Every gripper in a robot fleet keeps one of these plates, which a hand-locked head on the robot grips by its ends. Datum: centre of the mating face, Z out of it, X along the head's spindle.
- Head: boss 24.993 mm, 6 mm high, on centre; pin 4.993 mm, 6 mm high, at (6.5, −19); repeat within 0.01 mm
- Spindle: 8 mm, on the X axis, half sunk in this plate
- Jaws: 21.7 mm wide, reaching 9.5 mm past the mating face; ramps 20° from Z, meeting at X ±25.6; 12.2 kN each
- Air: 5.9 mm spigots, 3 mm high, with O-rings for a 6 mm socket, at (±23.8, ±17.2); 6 bar
- Gripper: M5 at (±33, ±19); 10 mm sleeves at (33, 19) and (−33, −19); air at (±23.8, ±16) through 3 x 1 mm O-rings, or M5 hose fittings
- Sensor leads pass at +Y; label 20 x 5 mm at −Y
- Room 95 x 55 x 13 mm; cheap and light; 800 a year

Spares of this half are needed, so it is one plate with no moving parts: 7075, milled and hard anodised because steel jaws slide on it. It is 10 mm thick, which leaves 0.5 mm beyond the jaws' reach.

The 25 mm centre bore and the 5 mm pin socket go right through and are ground after anodising. They give 0.007 mm of play on boss and pin. An 8.4 mm groove across the face clears the spindle by 0.2 mm, so the spindle doesn't load the plate.

Each air socket is 6 mm deep. Its first 0.9 mm opens by 20° a side, so that the O-ring is squeezed gradually and not cut. From there the air leaves by an M5 side port or by an outlet in the tool face. That outlet's 4.9 mm seat is 0.8 mm deep, so the 1 mm ring stands 0.2 mm proud and is squeezed by 20 %.

CAD program (CadQuery, mm):

```python
"""Adapter plate."""

import math
import cadquery as cq

LENGTH = 81
WIDTH = 50
ADAPTER_T = 10
EDGE = 0.3  # broken edges and the mouths of plain holes
LEAD_IN = 0.5  # mouths of the centring bores
NOTCH_W = 22  # end notches, which guide the jaws
WEB = 50  # between the notches, at the mating face
RIDGE = 25.6  # from the middle to where the ramps of the two plates would meet
RAMP_ANGLE = 20
RAMP = math.tan(math.radians(RAMP_ANGLE))
LAND = (RIDGE - WEB / 2) / RAMP
LEAD_NOTCH_W = 14  # way for the gripper's sensor leads
LEAD_NOTCH_DEPTH = 5
LEAD_NOTCH_R = 3.5
GROOVE_D = 8.4  # round the spindle, half in each plate; the jaws carry the spindle clear of it
LABEL_L = 20
LABEL_W = 5
LABEL_RIM = 0.25
LABEL_SINK = 0.4
PITCH = {3: 0.5, 5: 0.8, 6: 1, 8: 1.25}
THREAD_MOUTH = {3: 3.4, 5: 5.5, 6: 6.5, 8: 8.6}
CORNER_X = 33
CORNER_Y = 19
ADAPTER_CORNER_THREAD = 5
SLEEVE_SEAT_D = 10  # H7
ADAPTER_SEAT_DEPTH = 3
CENTRE_BORE_D = 25
PIN_HOLE_D = 5  # seat in the head and socket in the adapter
PIN_X = 6.5
PIN_Y = 19
AIR_X = 23.8
AIR_Y = 17.2
PORT_THREAD = 5  # M5 pneumatic port
ADAPTER_PORT_DEPTH = 5.4
PORT_RUN_OUT = 1.4  # drilled beyond the thread
SOCKET_D = 6  # H7
SOCKET_DEPTH = 6
SOCKET_LEAD = 0.9  # O-ring lead-in to ISO 3601-2, its edge blended into the bore
SOCKET_LEAD_ANGLE = 20
SOCKET_MOUTH = SOCKET_D + 2 * SOCKET_LEAD * math.tan(math.radians(SOCKET_LEAD_ANGLE))
OUTLET_Y = 16  # hose-free outlets in the tool face
OUTLET_THREAD = 3  # takes a plug if the outlet is not used
FACE_SEAT_D = 4.9  # grips the ring by its rim
FACE_SEAT_DEPTH = 0.8  # squeezes the cord by 20 %


def four(x, y):
    """The corners of a centred rectangle."""
    return [(-x, y), (x, y), (x, -y), (-x, -y)]


CORNERS = four(CORNER_X, CORNER_Y)
AIR = four(AIR_X, AIR_Y)
OUTLETS = four(AIR_X, OUTLET_Y)
ADAPTER_SEATS = CORNERS[1::2]


def core(thread):
    """Tap drill of a metric thread."""
    return round(thread - PITCH[thread], 2)


def back_face(z):
    """Work plane on a face that looks along -z; its local y is the piece's -y."""
    return cq.Workplane(cq.Plane(origin=(0, 0, z), xDir=(1, 0, 0), normal=(0, 0, -1)))


def from_behind(points):
    return [(x, -y) for x, y in points]


def long_side(side, thickness):
    """Work plane in the middle of a long side of a plate."""
    return cq.Workplane(
        cq.Plane(origin=(0, side * WIDTH / 2, -thickness / 2), xDir=(1, 0, 0), normal=(0, side, 0))
    )


def plate_blank(thickness, label_side, port_depth):
    """What head and adapter share: H outline, ramps, lead notch, label recess and the four side ports."""
    lead_notch = (
        cq.Workplane("XY")
        .box(LEAD_NOTCH_W, 2 * LEAD_NOTCH_DEPTH, thickness)
        .edges("|Z")
        .fillet(LEAD_NOTCH_R)
        .translate((0, -label_side * WIDTH / 2, -thickness / 2))
    )
    ramps = (
        cq.Workplane("XZ")
        .polyline([(WEB / 2, -LAND), (RIDGE - thickness * RAMP, -thickness), (WEB / 2, -thickness)])
        .close()
        .extrude(NOTCH_W / 2, both=True)
        .mirror("YZ", union=True)
    )
    plate = (
        cq.Workplane("XY")
        .rect(LENGTH, WIDTH)
        .extrude(-thickness)
        .pushPoints([(-LENGTH / 2, 0), (LENGTH / 2, 0)])
        .rect(LENGTH - WEB, NOTCH_W)
        .cutThruAll()
        .cut(lead_notch)
        .edges("|Z")
        .filter(lambda e: abs(e.Center().x) > LENGTH / 2 - EDGE or abs(e.Center().y) > WIDTH / 2 - EDGE)
        .chamfer(EDGE)
        .cut(ramps)
        .faces("|Z")
        .edges()
        .chamfer(EDGE)
    )

    plate = (
        plate.copyWorkplane(long_side(label_side, thickness))
        .slot2D(LABEL_L + 2 * LABEL_RIM, LABEL_W + 2 * LABEL_RIM)
        .cutBlind(-LABEL_SINK)
    )
    ports = [(-AIR_X, 0), (AIR_X, 0)]
    for side in (1, -1):
        plate = (
            plate.copyWorkplane(long_side(side, thickness))
            .pushPoints(ports)
            .cskHole(PORT_THREAD, THREAD_MOUTH[PORT_THREAD], 90, port_depth)
            .pushPoints(ports)
            .hole(core(PORT_THREAD), port_depth + PORT_RUN_OUT)
        )
    return plate


adapter = plate_blank(ADAPTER_T, -1, ADAPTER_PORT_DEPTH)

# Mating face
adapter = adapter.copyWorkplane(cq.Workplane("XY")).cskHole(
    CENTRE_BORE_D, CENTRE_BORE_D + 2 * LEAD_IN, 90, ADAPTER_T
)

# spindle groove with its broken edges
mouth = GROOVE_D / 2 + EDGE
groove = cq.Workplane("YZ").circle(GROOVE_D / 2).extrude(LENGTH / 2, both=True)
groove_edges = (
    cq.Workplane("YZ")
    .polyline([(-mouth, 0), (2 * EDGE - mouth, -2 * EDGE), (mouth - 2 * EDGE, -2 * EDGE), (mouth, 0)])
    .close()
    .extrude(LENGTH / 2, both=True)
)
adapter = adapter.cut(groove).cut(groove_edges)

socket_lead = cq.Solid.makeCone(SOCKET_D / 2, SOCKET_MOUTH / 2, SOCKET_LEAD, cq.Vector(0, 0, -SOCKET_LEAD))
adapter = (
    adapter.copyWorkplane(cq.Workplane("XY"))
    .pushPoints(CORNERS)
    .cskHole(ADAPTER_CORNER_THREAD, THREAD_MOUTH[ADAPTER_CORNER_THREAD], 90, ADAPTER_T)
    .pushPoints([(PIN_X, -PIN_Y)])
    .cskHole(PIN_HOLE_D, PIN_HOLE_D + 2 * EDGE, 90, ADAPTER_T)
    .pushPoints(AIR)
    .hole(SOCKET_D, SOCKET_DEPTH)
    .pushPoints(AIR)
    .cutEach(lambda loc: socket_lead.moved(loc))
)

# Tool face
adapter = (
    adapter.copyWorkplane(back_face(-ADAPTER_T))
    .cskHole(CENTRE_BORE_D, CENTRE_BORE_D + 2 * LEAD_IN, 90, ADAPTER_T / 2)
    .pushPoints(from_behind(ADAPTER_SEATS))
    .cskHole(SLEEVE_SEAT_D, SLEEVE_SEAT_D + 2 * EDGE, 90, ADAPTER_SEAT_DEPTH)
    .pushPoints(from_behind(CORNERS[0::2]))
    .cskHole(ADAPTER_CORNER_THREAD, THREAD_MOUTH[ADAPTER_CORNER_THREAD], 90, ADAPTER_T / 2)
    .pushPoints(from_behind([(PIN_X, -PIN_Y)]))
    .cskHole(PIN_HOLE_D, PIN_HOLE_D + 2 * EDGE, 90, ADAPTER_T / 2)
    .pushPoints(OUTLETS)
    .cboreHole(OUTLET_THREAD, FACE_SEAT_D, FACE_SEAT_DEPTH, ADAPTER_T / 2)
)

result = adapter
```
